A toy robot's arm swings on this piece, from 45 degrees below level to 45 above, and stays where a child leaves it. Measured outwards along the shoulder's axis from the robot's middle, the body's wall runs from 46.5 to 48.5 mm with a 12.3 mm hole, and a friction ring of 12 mm bore and 2 mm cord must be squeezed to 1.7 mm against its inner face; a backing wall stands at 41.4 mm, the room inside is 25 mm across, and two 3 mm wide stop ribs, fore and aft, reach in to 9.25 mm radius. The arm has a hexagon socket 10.4 mm across flats, seats at 53.5 mm, and is held by a 2.6 × 8 mm thread-forming screw whose head seats at 55 mm; a twist of 2 N m can act at either end of the swing, and 60,000 are needed a year.

The peg turns in an ABS wall, so it is moulded in acetal, which slides well on ABS and takes a thread-forming screw.

A flange 23 mm across and 3 mm thick sits inside the wall, with its face at 44.8 mm; that leaves the ring its 1.7 mm. Two notches down to 9 mm radius clear the ribs and end the 90 degree swing. Both work at once: 2000 / (2 × 10.4) = 96 N each, on 3 × 2.25 mm, or 14 MPa.

The shank is 12 mm, and beyond it a hexagon of 10.2 mm carries the arm. Its corners measure 11.8 mm, so the friction ring slips over it. The inside is cored to 8 mm round a 5.4 mm screw boss, because a solid 12 mm shank would sink and cool slowly. The screw has 6.5 mm of its length in the peg.

The model, in CadQuery:

```python
"""Shoulder peg. Its hexagon carries the arm; the ends of the two notches in its flange meet a stop rib in each body shell."""

import math
import cadquery as cq

WALL = 2
THIN = 1.7
DRAFT = 0.6
SLOPE = math.tan(math.radians(DRAFT))
LEAD_IN = 0.3
SIDES = (-1, 1)
FAR = 80  # beyond any shell
SHELL_PILOT = 2.1
SHELL_BOSS = 5.4
SCREW_LENGTH = 8
STUB_X = 48.5
RING_SQUEEZED = 1.7
ARM_RIM = STUB_X + 0.3
ARM_SWING = 90
PEG_D, PEG_BORE, PEG_AF, PEG_END = 12, 8, 10.2, 53.5
PEG_FLANGE_R, PEG_NOTCH_R, PEG_FLANGE_T, STOP_W = 11.5, 9, 3, 3
PEG_FLANGE_X = STUB_X - WALL - RING_SQUEEZED


def pilot(d, mouth, end):
    """A cored hole for a thread-forming screw down z, with a lead-in: d where the thread grips, narrowing by the draft."""
    r, deep = (lambda at: d / 2 + SLOPE * (SCREW_LENGTH / 2 - at)), mouth - end
    return turned([(0, mouth), (r(0) + LEAD_IN, mouth), (r(LEAD_IN), mouth - LEAD_IN), (r(deep), end), (0, end)])


def turned(points):
    """A profile of (radius, distance along z), revolved."""
    return cq.Workplane("XZ").polyline(points).close().revolve(360, (0, 0), (0, 1))


def hexagon(across_flats, z0, z1):
    """A hexagon that narrows by the draft toward z1."""
    across_corners = across_flats / math.cos(math.radians(30))
    return cq.Workplane("XY", origin=(0, 0, z0)).polygon(6, across_corners).extrude(z1 - z0, taper=DRAFT)


low, half = PEG_FLANGE_X - PEG_FLANGE_T, math.radians(ARM_SWING / 2)
base = cq.Workplane("XY", origin=(0, 0, low))

# the flange's rim, cut away over the arm's swing and half a stop rib beyond
rim = base.circle(PEG_FLANGE_R).circle(PEG_NOTCH_R).extrude(PEG_FLANGE_T)
for side in SIDES:
    x, y = side * FAR * math.cos(half), FAR * math.sin(half)
    rim = rim.cut(base.polyline([(0, 0), (x, -y), (x, y)]).close().extrude(PEG_FLANGE_T))
rim = rim.cut(
    base.polarArray(PEG_FLANGE_R, ARM_SWING / 2, 360, 4)
    .rect(PEG_FLANGE_R, STOP_W + 0.06)
    .extrude(PEG_FLANGE_T)
)

peg = (
    base.circle(PEG_NOTCH_R)
    .extrude(PEG_FLANGE_T)
    .union(rim)
    .union(turned([(0, PEG_FLANGE_X), (PEG_D / 2, PEG_FLANGE_X), (PEG_D / 2 - 0.04, ARM_RIM), (0, ARM_RIM)]))
    .union(hexagon(PEG_AF, ARM_RIM, PEG_END).faces(">Z").edges().chamfer(LEAD_IN))
    .cut(turned([(SHELL_BOSS / 2 - 0.1, low), (PEG_BORE / 2 + 0.1, low), (PEG_BORE / 2, PEG_END - THIN), (SHELL_BOSS / 2, PEG_END - THIN)]))
    .cut(pilot(SHELL_PILOT, PEG_END, low))
)

result = peg
```
